Two float blocks fill the top of a vehicle's stern, one on each side of a central slot, under a skin whose flank leans inward. They must keep their lift at 70 MPa.

Measure x outward from the vehicle's centreline, y from the middle of the bay and z from the top of the block below.

- Room at z = 285, under the skin's flat top: x = 210 to 780, y = −535 to 540. At z = 0 the skin's flank is at x = 880.
- M12 tie rods stand at x = 320 and 680, y = −355, 0 and 355, and end at z = 255. Their washers are 44 mm across. The skin is open above them, 80 mm wide.
- M8 × 30 skin screws enter from above at x = 500, y = ±300.

Each side's stack pushes up with 249 kgf in water. The arrangement is mirrored port and starboard. Two blocks a year.

Rods and skin screws lie evenly about y = 0. I keep the ends even too, at ±535 mm, so one block turned half round serves the other side. That saves a second drawing and set-up.

The outer side slopes with the skin, from x = 840 at the bottom to 766 at the top, and keeps some 40 mm off the flank. A square block held to 766 would lose about 11 litres. The inner side stands upright at x = 215, just clear of the slot's rounded edge.

Syntactic foam of epoxy with glass microspheres, in a grade rated for 7,000 m, specific gravity 0.56, gives 0.177 m³ × 465 = 82 kgf of lift. The block weighs 99 kg, so it goes on by crane.

The base is epoxy because PP would miss the 70 MPa. Foam on a PP base is pipe insulation, good to some 3,000 m, or 30 MPa; deeper down it creeps, its glass bubbles break and the lift goes. The order names the specific gravity as well as the depth, for each 0.01 more costs 1.8 kgf of lift a block.

Six 22 mm holes let it down over the rods without jamming. Six pockets, 80 mm wide and 60 deep, sink the nuts below the skin. Two M8 threads are cut 30 mm deep. Saw and drill do it all, from a cast slab.

CAD program (FreeCAD, mm):

```python
"""Upper stern foam: epoxy with glass microspheres, rated for 7,000 m, specific gravity 0.56."""

import math
import FreeCAD as App
import Part
from FreeCAD import Vector

UP = Vector(0, 0, 1)
DOWN = Vector(0, 0, -1)


def at_z(points, z):
    return [(x, y, z) for x, y in points]


PITCH = {3: 0.5, 4: 0.7, 5: 0.8, 6: 1, 8: 1.25, 10: 1.5, 12: 1.75, 16: 2}
BEAM_BOX = (40, 40, 4)
FRAME_Z = 1570
ROOF_T = 12
ROOF_LOW = FRAME_Z + BEAM_BOX[1] / 2
ROOF = ROOF_LOW + ROOF_T
SKIN_T = 5
SKIN_DRAFT = 1.2
SKIN_HEM = 972
SKIN_CREASE = 2010
SKIN_TOP = 2590
SKIN_TOP_X = 812
CREASE_X = SKIN_HEM - (SKIN_CREASE - ROOF) * math.tan(math.radians(SKIN_DRAFT))
SKIN_SLOPE = math.degrees(math.atan2(CREASE_X - SKIN_TOP_X, SKIN_TOP - SKIN_CREASE))
FOAM_LEVELS, FOAM_GAP, POCKET_D = (ROOF, 2000, 2300, SKIN_TOP - SKIN_T), 45, 80
POCKET_DEPTH = 60
SKIN_SCREWS = [(500, 1790), (500, 2390)]  # on the port side; they hold the skins to the foam


def holes(shape, points, d, depth, way=UP):
    return shape.cut([Part.makeCylinder(d / 2, depth, Vector(*p), way) for p in points])


def tapped(shape, points, d, depth, way=UP):
    """Blind threads, drilled three pitches deeper."""
    shape = holes(shape, points, d, depth, way)
    return holes(shape, points, round(d - PITCH[d], 1), depth + 3 * PITCH[d], way)


def foam_edge(z):
    return round(CREASE_X - FOAM_GAP - max(z - FOAM_LEVELS[1], 0) * math.tan(math.radians(SKIN_SLOPE)))


def foam_section(inner, z0, z1):
    """Corners (x, z) of a block."""
    return [(inner, 0), (foam_edge(z0), 0), (foam_edge(z1), z1 - z0), (inner, z1 - z0)]


level = 2

# sized so that the vehicle floats level with about 40 kgf of lift
inner = 215
fore, aft = 1555, 2625
z0, z1 = FOAM_LEVELS[level:level + 2]
middle = (fore + aft) / 2

corners = [Vector(x, fore - middle, z) for x, z in foam_section(inner, z0, z1)]
profile = Part.Face(Part.makePolygon(corners + corners[:1]))
slab = profile.extrude(Vector(0, aft - fore, 0))

rods = [(x, y - middle) for x in (320, 680) for y in (1735, 2090, 2445)]
slab = holes(slab, at_z(rods, 0), 22, z1 - z0)
slab = holes(slab, at_z(rods, z1 - z0), POCKET_D, POCKET_DEPTH, DOWN)
slab = tapped(slab, [(x, y - middle, z1 - z0) for x, y in SKIN_SCREWS], 8, 30, DOWN)

result = slab.removeSplitter()
Part.show(result)
```
